The shaft of a servo motor carries a belt pulley, a rotor and an encoder; it passes 25 Nm both ways, turns at up to 6,000 rpm, and bears 1,550 N of belt pull at times, 20.6 mm ahead of the mounting face. All places count from that face: ahead, a 19 k6 end runs out to 40 mm and a hub must stop at 5 mm; a lip seal for 25 mm runs from 2.5 mm ahead to 2.5 mm behind. Behind it lie a 25 mm bearing from 4.5 to 19.5 mm, fixed both ways, rotor packs of 26 mm bore with a 3.9 mm key tab from 26 to 122 mm between 2.3 mm discs, a 17 mm bearing from 127 to 139 mm, and a 1:10 encoder taper, 10 mm at 145 mm, held by an M4 screw. The packs and the rear bearing go on from the rear, the front bearing from the front; 5,000 a year.

Assembly decides the order of diameters: the largest, a 31 mm collar, sits between front bearing and rotor, and everything steps down from it both ways. C45 is turned from bar from both ends. The highest bending stress is at the step behind the 19 mm end, 1,550 N x 15.6 mm / 673 mm³ = 36 MPa, so plain carbon steel is enough.

A groove for a standard circlip locks the front bearing against the collar. The seal track is 24.9 mm, 0.1 mm under the bearing seat, so the bearing slides over it without scratching; it is hardened where the lips run, then ground with the journals, the shaft end and the taper.

The rotor seat is knurled 0.06 mm over size to grip the packs. Its 4 mm keyway is 1.5 mm deep and open to the rear. The shoulder for the hub stands 5 mm ahead of the face. Both ends have threaded centre holes.

CAD program (build123d, mm):

```python
"""Shaft."""

import math
from build123d import *

FRONT_BEARING, REAR_BEARING = (25, 52, 15, 34.4), (17, 40, 12, 24.4)
Z_FRONT_BEARING, Z_REAR_BEARING = 4.5, 127
Z_BORE_CLIP = Z_FRONT_BEARING + FRONT_BEARING[2]
JOURNAL_OVER = 0.01  # k5
SHAFT_GROOVE_D = 23.9
SHAFT_GROOVE_W = 1.3
Z_STACK = 26
CORE_BORE = 26
KEYWAY_W = 4
KEYWAY_FLOOR = 11.5
DISC_T = 2.28
SHAFT_D, SHAFT_L, CENTRE_D = 19, 40, 10.5
CENTRE_THREAD_L, CENTRE_DRILL_L = 16, 21
Z_SHOULDER = -5  # a hub stops here, 2.5 clear of the seal
TRACK_D, TRACK_LEAD = 24.9, 1.4  # 25 h11 under the seal, so that the bearing passes over it without touching
KNURL_OVER = 0.06  # the rotor seat has a straight knurl, drawn plain
STOP_D, Z_SEAT_END, SHOULDER_D = 31, 126, 22
Z_JOURNAL_END, STUB_D, Z_TAPER, Z_SHAFT_END = 141, 12, 145, 156
TAPER_D, TAPER = 10, 1 / 10
TAIL_CENTRE_D, TAIL_THREAD_L, TAIL_DRILL_L = 5.5, 11, 14


def tan(degrees):
    return math.tan(math.radians(degrees))


def half_section(points, plane=Plane.XZ):
    """A closed outline of (radius, z) points, for a revolve."""
    with BuildSketch(plane) as section:
        Polygon(*points, align=None)
    return section.sketch


def tapped_hole(thread, pitch, thread_depth, drill_depth):
    """The room of a blind tapped hole, from z = 0 downward."""
    core = (thread - pitch) / 2
    with BuildPart() as hole:
        revolve(half_section([(0, 0), (thread / 2, 0), (thread / 2, -thread_depth), (core, -thread_depth), (core, -drill_depth),
                              (0, -drill_depth - core / tan(59))]), Axis.Z)
    return hole.part


def shaft_outline():
    """The finished shaft as (radius, z), from the pulley end to the encoder end."""
    end, front, rear = (SHAFT_D + JOURNAL_OVER) / 2, (FRONT_BEARING[0] + JOURNAL_OVER) / 2, (REAR_BEARING[0] + JOURNAL_OVER) / 2
    core, track, groove = (CORE_BORE + KNURL_OVER) / 2, TRACK_D / 2, Z_FRONT_BEARING - SHAFT_GROOVE_W
    stop, tip = Z_STACK - DISC_T, (TAPER_D - TAPER * (Z_SHAFT_END - Z_TAPER)) / 2
    return [(end - 0.5, -SHAFT_L), (end, 0.5 - SHAFT_L), (end, Z_SHOULDER), (track - 0.5, Z_SHOULDER), (track, Z_SHOULDER + TRACK_LEAD),
            (track, groove), (SHAFT_GROOVE_D / 2, groove), (SHAFT_GROOVE_D / 2, Z_FRONT_BEARING), (front, Z_FRONT_BEARING),
            (front, Z_BORE_CLIP), (STOP_D / 2, Z_BORE_CLIP), (STOP_D / 2, stop), (core, stop), (core, Z_SEAT_END - 1.5), (core - 0.4, Z_SEAT_END),
            (SHOULDER_D / 2, Z_SEAT_END), (SHOULDER_D / 2, Z_REAR_BEARING), (rear, Z_REAR_BEARING),
            (rear, Z_JOURNAL_END - 1), (rear - 0.4, Z_JOURNAL_END), (STUB_D / 2, Z_JOURNAL_END), (STUB_D / 2, Z_TAPER),
            (TAPER_D / 2, Z_TAPER), (tip + 0.3 * TAPER / 2, Z_SHAFT_END - 0.3), (tip - 0.3, Z_SHAFT_END)]


with BuildPart() as shaft:
    revolve(half_section([(0, -SHAFT_L), *shaft_outline(), (0, Z_SHAFT_END)]), Axis.Z)
    for place, mouth, tap in ((Location((0, 0, -SHAFT_L), (180, 0, 0)), CENTRE_D, (6, 1, CENTRE_THREAD_L, CENTRE_DRILL_L)),
                              (Location((0, 0, Z_SHAFT_END)), TAIL_CENTRE_D, (4, 0.7, TAIL_THREAD_L, TAIL_DRILL_L))):
        with Locations(place):
            add(tapped_hole(*tap), mode=Mode.SUBTRACT)
            Cone(0, mouth / 2, mouth / 2 / tan(30), align=(Align.CENTER, Align.CENTER, Align.MAX), mode=Mode.SUBTRACT)
    # keyway for the packs' tabs, open to the rear
    with BuildSketch(Plane.YZ.offset(KEYWAY_FLOOR)):
        with Locations((0, (Z_STACK + Z_SHAFT_END) / 2)):
            SlotCenterToCenter(Z_SHAFT_END - Z_STACK, KEYWAY_W, rotation=90)
    extrude(amount=KEYWAY_W, mode=Mode.SUBTRACT)

result = shaft.part
```
